- Job: cover the place where two cables enter a motor's side, clamp them, and keep any tug or push off the joints inside
- Datum: x from the joint at the front of the motor's end cap towards the rear, y across, height from the side wall, which falls away by 1° along x
- Cables leave towards −x, centred 6.5 mm high: 6.8 mm at y = −3.4, 5.8 mm at y = 3.9. Each has a crimped hexagonal collar, 3 mm long from x = 3.2, standing 0.45 mm proud at its flats
- Under the cables lies a rubber saddle, 15.2 mm wide, 5.5 mm high and 3 mm long, to be squeezed
- Cores turn down into the motor behind x = 9; the larger jacket runs to x = 18
- Opening to cover in the motor's side: x = 4.5 to 26.7, up to 12.5 mm wide, centred on y = 0
- Threads for M2.5 × 10 screws at x = 4 and 20, y = ±11.25; insulation lies 4.4 mm under the front pair at its nearest
- 2 mm locating holes at x = 7, y = ±9
- Room: x = 0 to 30.5, 36 mm wide, 16 mm high
- Dust, knocks; 30,000 a year

The tug on the cables sets the inside. Two arches in the front wall press the cables on to the saddle. Behind that wall stands a rib, and each collar is shut in between them with about 0.2 mm of play: the wall takes a pull, the rib a push.

Glass-filled PA6 is tough enough for knocks and moulds all this in one piece. One core forms the room and both arches. The roof is 1.6 mm thick, and the hood, 14 mm high, is hollowed to follow its outside.

The screws stand on low ledges beside the hood. Pads raise their heads to 6.1 mm, so a 10 mm screw reaches 3.9 mm below the datum and its tip stays 0.5 mm off the insulation. Two 1.8 mm pegs find the 2 mm holes and place the cap while the screws go in. The seat is cut at 1° to lie flat on the motor's sloping side.

CAD program (build123d, mm):

```python
"""Cable cap."""

import math
from build123d import *

DRAFT = 1
FINE_DRAFT = 0.5
LEAD_IN, FLOOR_R = 0.3, 0.5
M25_CLEAR = 2.9
PEG_H = 2.2
CAP_L, CAP_W, CAP_H, CAP_CORNER = 28.5, 28, 14, 7
LEDGE_H, HOOD_W, HOOD_TOP_W, HOOD_SLOPE = 5.5, 23.6, 17, 3.7
CAP_SCREWS, CAP_SCREW_SIDE, SCALLOP_D, CAP_EDGE_R = (4, 20), 11.25, 5.5, 0.5
CAP_SEAT_D, CAP_SEAT_H = 5, 6.1  # pads under the heads keep the screws' tips off the insulator
CAP_WALL, CAP_ROOM_W, CLAMP_L, CAP_RIB_AT, CAP_RIB_T = 1.6, 15.2, 3, 7, 1.2
CAP_PEG_D, CAP_PEG_AT, CAP_PEG_SIDE = 1.8, 7, 9
SADDLE_H = 5.5
CABLE_H = 6.5
SIGNAL_D, SIGNAL_SIDE, POWER_D, POWER_SIDE = 6.8, 3.4, 5.8, -3.9
ON_FLOOR = (Align.CENTER, Align.CENTER, Align.MIN)
HANGING = (Align.CENTER, Align.CENTER, Align.MAX)
OUTWARD = (Align.MIN, Align.CENTER)


def lean(height, degrees=DRAFT):
    return height * math.tan(math.radians(degrees))


def drafted(sketch, start, end, degrees=DRAFT):
    """The sketch extruded from one height to another, narrowing by the draft."""
    with BuildPart() as body:
        for face in sketch.faces():
            with BuildPart():
                prism = extrude(Pos(0, 0, start) * face, end - start, dir=(0, 0, 1))
                draft(prism.faces().filter_by(Plane.XY, reverse=True), Plane.XY.offset(start), math.copysign(degrees, end - start))
    return body.part


def peg(diameter):
    """A moulded dowel with a lead-in; its root lies below z = 0."""
    with BuildPart() as dowel:
        with Locations((0, 0, PEG_H)):
            Cylinder(diameter / 2, PEG_H + 1, align=HANGING)
        chamfer(dowel.edges().group_by(Axis.Z)[-1], LEAD_IN)
    return dowel.part


SIDE_SEAT = Plane.XY.rotated((0, DRAFT, 0))
CABLE_SEATS = [(-SIGNAL_SIDE, SIGNAL_D), (-POWER_SIDE, POWER_D)]


def saddle_section():
    with BuildSketch() as section:
        with Locations((0, -1)):
            Trapezoid(CAP_ROOM_W, SADDLE_H + 1, 90 - DRAFT, align=(Align.CENTER, Align.MIN))
    return section.sketch


def clamp_section():
    with BuildSketch(Plane.YZ) as section:
        add(saddle_section())
        for side, d in CABLE_SEATS:
            with Locations((side, CABLE_H)):
                Circle(d / 2)
                Rectangle(d, d / 2, align=(Align.CENTER, Align.MAX))
    return section.sketch


base, half, dowel = Plane.XY.offset(-1), CAP_W / 2, peg(CAP_PEG_D)
middle, span = sum(CAP_SCREWS) / 2, CAP_SCREWS[1] - CAP_SCREWS[0] - SCALLOP_D - 2 * CAP_WALL
with BuildPart() as cap:
    with BuildSketch(base):
        Polygon((0, -half), (CAP_L - CAP_CORNER, -half), (CAP_L, CAP_CORNER - half), (CAP_L, half - CAP_CORNER),
                (CAP_L - CAP_CORNER, half), (0, half), align=None)
    extrude(amount=CAP_H + 1, taper=DRAFT)
    with BuildSketch(Plane.YZ):
        Polygon((HOOD_W / 2, LEDGE_H), (half, LEDGE_H), (half, CAP_H), (HOOD_TOP_W / 2, CAP_H), align=None)
        mirror(about=Plane.YZ)
    extrude(amount=CAP_L, mode=Mode.SUBTRACT)
    with BuildSketch(Plane.XZ):
        Polygon((CAP_L, LEDGE_H), (CAP_L, CAP_H), (CAP_L - HOOD_SLOPE, CAP_H), align=None)
    extrude(amount=half, both=True, mode=Mode.SUBTRACT)
    fillet(cap.edges().group_by(Axis.Z)[-1], CAP_EDGE_R)
    # The room for the cores follows the hood.
    for height, rear in ((-1, 0), (LEDGE_H, lean(LEDGE_H + 1)), (CAP_H - CAP_WALL, HOOD_SLOPE - 0.6)):
        narrows = lean(height + 1)
        with BuildSketch(Plane.XY.offset(height)):
            with Locations((CLAMP_L + narrows, 0)):
                Rectangle(CAP_L - CAP_WALL - CLAMP_L - rear - narrows, CAP_ROOM_W - 2 * narrows, align=OUTWARD)
    loft(ruled=True, mode=Mode.SUBTRACT)
    for width, height in ((CAP_W, LEDGE_H), ((HOOD_W + HOOD_TOP_W) / 2, CAP_H - 2)):
        with BuildSketch(base):
            with Locations((middle, 0)):
                RectangleRounded(span, width - 2 * CAP_WALL, 0.8)
        extrude(amount=height - CAP_WALL + 1, taper=DRAFT, mode=Mode.SUBTRACT)
    # The crimp collars are shut in between the front wall, which takes a pull, and a rib, which takes a push.
    with BuildSketch(mode=Mode.PRIVATE) as rib:
        with Locations((CAP_RIB_AT, 0)):
            Rectangle(CAP_RIB_T, CAP_ROOM_W + FLOOR_R)
    add(drafted(rib.sketch, CAP_H - CAP_WALL, CABLE_H, FINE_DRAFT))
    # Two arches press the cables on to the grommet's saddle.
    extrude(clamp_section(), CAP_RIB_AT + CAP_RIB_T, mode=Mode.SUBTRACT)
    with Locations(*[(x, y, CAP_SEAT_H) for x in CAP_SCREWS for y in (CAP_SCREW_SIDE, -CAP_SCREW_SIDE)]):
        Cylinder(CAP_SEAT_D / 2, CAP_SEAT_H - LEDGE_H, align=HANGING)
        Cone(SCALLOP_D / 2, SCALLOP_D / 2 + lean(CAP_H, FINE_DRAFT), CAP_H, align=ON_FLOOR, mode=Mode.SUBTRACT)
        Cone(M25_CLEAR / 2 - lean(CAP_SEAT_H + 1, FINE_DRAFT), M25_CLEAR / 2, CAP_SEAT_H + 1, align=HANGING, mode=Mode.SUBTRACT)
    split(bisect_by=SIDE_SEAT)
    with Locations((CAP_PEG_AT, CAP_PEG_SIDE), (CAP_PEG_AT, -CAP_PEG_SIDE)):
        add(dowel, rotation=(180, 0, 0))

result = cap.part
```
